Beyond each end of a machine bed, a pair of arms holds the outer end of a way cover, which puts up to 300 N on each. An arm is screwed to an upright pad on the bed's end face, 148 mm wide and 176 mm high, with three M12 threads in an upright row at 55 mm pitch. The row is 38 mm from the pad's inner edge, and its middle thread is at half the pad's height. The arm's outer face stands 88 mm outward of that row. The cover rests on a tab that is welded on the arm's top edge, centred 1,055 mm out from the pad and 85 mm above the middle thread. Coolant and chips fall on it. The works needs 120 a year.

The load hangs over a metre out, straight down, so I want height and little else: a strip of 12 mm plate on edge, 170 mm high and 1,080 mm long. The strip itself weighs 170 N, so the moment at the pad is 300 × 1,080 + 170 × 540 = 416,000 Nmm. Bending there is 416,000 / 57,800 = 7 MPa.

One bend makes the foot, so no weld lies where the moment is greatest. The plate is cut by laser with its three 13.5 mm holes and bent with an inner radius of 20 mm. The foot is 115 mm long and stays on the pad, and the screws' heads are well clear of the bend. It twists between bend and screws, with at most 416,000 / 8,160 = 51 MPa.

Sideways the arm is soft: 100 N at its end moves it by about 10 mm, of which the bend and the foot give 2. The cover joins the two arms of a pair, so I accept that. S235 is enough at these stresses, and it welds well to the tab. Both are painted together.

The part in FreeCAD (millimetres):

```python
"""Cover arm. Carries a telescopic way cover beyond the bed's end. Origin: the heel of the bend."""

import math
import FreeCAD as App
import Part
from FreeCAD import Vector

ARM_LENGTH = 1080
ARM_HIGH = 170
ARM_THICK = 12
ARM_FOOT = 115
ARM_BEND = 20
ARM_HOLE_IN = 88
ARM_HOLES = (-55, 0, 55)
METRIC = {5: (0.8, 5.5, 8.5, 4), 6: (1, 6.6, 10, 5), 8: (1.25, 9, 13, 6), 10: (1.5, 11, 16, 8), 12: (1.75, 13.5, 18, 10),
          14: (2, 15.5, 21, 12), 16: (2, 17.5, 24, 14), 20: (2.5, 22, 30, 17), 24: (3, 26, 36, 19)}


t, r = ARM_THICK, ARM_BEND
low = -ARM_HIGH / 2
bend = Vector(-t - r, t + r, low)  # centre of both bend radii
diagonal = Vector(math.sqrt(0.5), -math.sqrt(0.5), 0)

outer_start = Vector(-t - r, 0, low)
outer_end = Vector(0, t + r, low)
inner_start = Vector(-t, t + r, low)
inner_end = Vector(-t - r, t, low)

section = Part.Wire([
    Part.Arc(outer_start, bend + diagonal * (r + t), outer_end).toShape(),
    *Part.makePolygon([outer_end, Vector(0, ARM_LENGTH, low), Vector(-t, ARM_LENGTH, low), inner_start]).Edges,
    Part.Arc(inner_start, bend + diagonal * r, inner_end).toShape(),
    *Part.makePolygon([inner_end, Vector(-ARM_FOOT, t, low), Vector(-ARM_FOOT, 0, low), outer_start]).Edges,
])
arm = Part.Face(section).extrude(Vector(0, 0, ARM_HIGH))

holes = [Part.makeCylinder(METRIC[12][1] / 2, t + 2, Vector(-ARM_HOLE_IN, -1, z), Vector(0, 1, 0)) for z in ARM_HOLES]
arm = arm.cut(holes)

result = arm
Part.show(result)
```
